Each fender bracket is an upright aluminium wall with a flat aluminium foot behind it. A gusset at each end of the foot keeps the two square.

1. Foot: 250 mm long, 78 mm wide from the wall's inner face, 7.94 mm thick.
2. M8 cap screws hold the foot down. Their heads, 13 mm across, are centred 100 mm from the foot's middle and 59 mm from the wall.
3. The wall rises at least 81 mm above the foot at the gussets.
4. The vehicle's cover begins 124 mm inboard of the wall.
5. Worst load: a 30 kg toolbox 250 mm outboard of the wall. Assume that one gusset takes it all.
6. Joined by welding. 320 a year.

The toolbox tries to fold the wall outward with 300 N × 0.25 m = 75 Nm. A flat gusset resists this in its own plane, so no bend is needed: it is laser cut from 9.53 mm 5052-H32, which welds to both neighbours.

It stands 78 mm up the wall and runs 72 mm along the foot, 6 mm short of the foot's edge, which leaves room to weld across its toe. Along the wall its section modulus is 9.53 × 78² / 6 = 9,660 mm³, so the bending stress is only about 8 MPa; strength doesn't set the thickness.

The top is 38 mm wide, and the free edge slopes down to a 7 mm toe, which removes metal where the moment has faded. Centred 6.35 mm in from the foot's end, the plate clears the screw's head by about 7 mm, so a socket key still reaches it.

On its other side only 6.35 − 9.53 / 2 = 1.6 mm of foot is left, too little for a fillet. On the foot, weld it along the screw's side and across the toe. A 4 mm fillet along that one side has a 2.8 mm throat and a section modulus of 2.8 × 72² / 6 = 2,420 mm³, so it sees about 31 MPa, under half the 65 MPa at which 5052 softened by welding yields.

CAD program (CadQuery, mm):

```python
"""Fender knee. Inward from the wall, on an end of its foot."""

import cadquery as cq

T10 = 9.53
FENDER_FOOT = (250, 78)
KNEE = (38, 78)

toe = 6 - FENDER_FOOT[1]

result = (
    cq.Workplane("XY")
    .polyline([(0, 0), (0, KNEE[1]), (-KNEE[0], KNEE[1]), (toe, 7), (toe, 0)])
    .close()
    .extrude(T10)
    .edges("|Z")
    .edges(cq.selectors.NearestToPointSelector((-KNEE[0], KNEE[1], T10 / 2)))
    .fillet(10)
    .edges("|Z")
    .edges(cq.selectors.NearestToPointSelector((toe, 7, T10 / 2)))
    .fillet(3)
)
```
